The suction nozzle of a screwdriving head slides up and down in a plain bush. This part carries that bush at the lower end of the head, and comes off by hand when the nozzle is changed.

Heights are below the shoulder of the suction sleeve it hangs from:
- Sleeve: M14x1 male thread from 2 to 5.4, on the nozzle's axis.
- Bush: bronze, 9.04 outside, 5.4 long, its upper end at 8.6. The bush is also the slide's lower stop.
- The slide's head, 8.9 across and 6 high, rests on the bush and rises 6 mm.
- A spring presses the slide down with 8 to 15 N.
- Inside there is 0.7 bar of vacuum.

Two hundred a year, used in a clean hall.

With 15 N to carry, this is a question of alignment and handling. It is turned from 6061 and anodised, with thread and bush seat on one axis.

The mouth has 7 mm of M14x1, more than the sleeve's thread reaches, so the two shoulders meet before the thread ends. The 13 mm core hole runs on to a floor at 8.6 mm. From there a 9.00 mm hole is reamed through for the bush, a press of 0.04, and the bush's top lies level with the floor.

Outside it is a plain 20 mm round for the fingers, 6.6 mm long, and then a cone down to 12 mm at the lower end. That leaves 1.5 mm round the bush there, and 2.4 mm round the core hole at its floor. The whole piece is 14 mm long, just as far as the bush reaches.

CAD program (CadQuery, mm):

```python
"""Nozzle nut. z points up along the nozzle's axis, and the sleeve's shoulder lies at z = -44."""

import cadquery as cq

LEAD_IN = 0.5
FINE = 1  # pitch of the thread
STACK_THREAD = 14
THREAD_L = 6
TAP_L = 7
THREAD_CORE = 2.6
SLEEVE_END = -44
HOLDER_BORE = 9
HOLDER_Z = SLEEVE_END - THREAD_L - THREAD_CORE
NUT_TOP = 20
NUT_TIP = 12
NUT_END = -58

nut = (
    cq.Workplane("XZ")
    .polyline(
        [
            (HOLDER_BORE / 2, HOLDER_Z),
            ((STACK_THREAD - FINE) / 2, HOLDER_Z),
            ((STACK_THREAD - FINE) / 2, SLEEVE_END - TAP_L),
            (STACK_THREAD / 2, SLEEVE_END - TAP_L),
            (STACK_THREAD / 2, SLEEVE_END - 0.3),
            (STACK_THREAD / 2 + 0.3, SLEEVE_END),
            (NUT_TOP / 2 - LEAD_IN, SLEEVE_END),
            (NUT_TOP / 2, SLEEVE_END - LEAD_IN),
            (NUT_TOP / 2, HOLDER_Z + 2),
            (NUT_TIP / 2, NUT_END),
            (HOLDER_BORE / 2 + 0.3, NUT_END),
            (HOLDER_BORE / 2, NUT_END + 0.3),
        ]
    )
    .close()
    .revolve(360, (0, 0, 0), (0, 1, 0))
)

result = nut
```
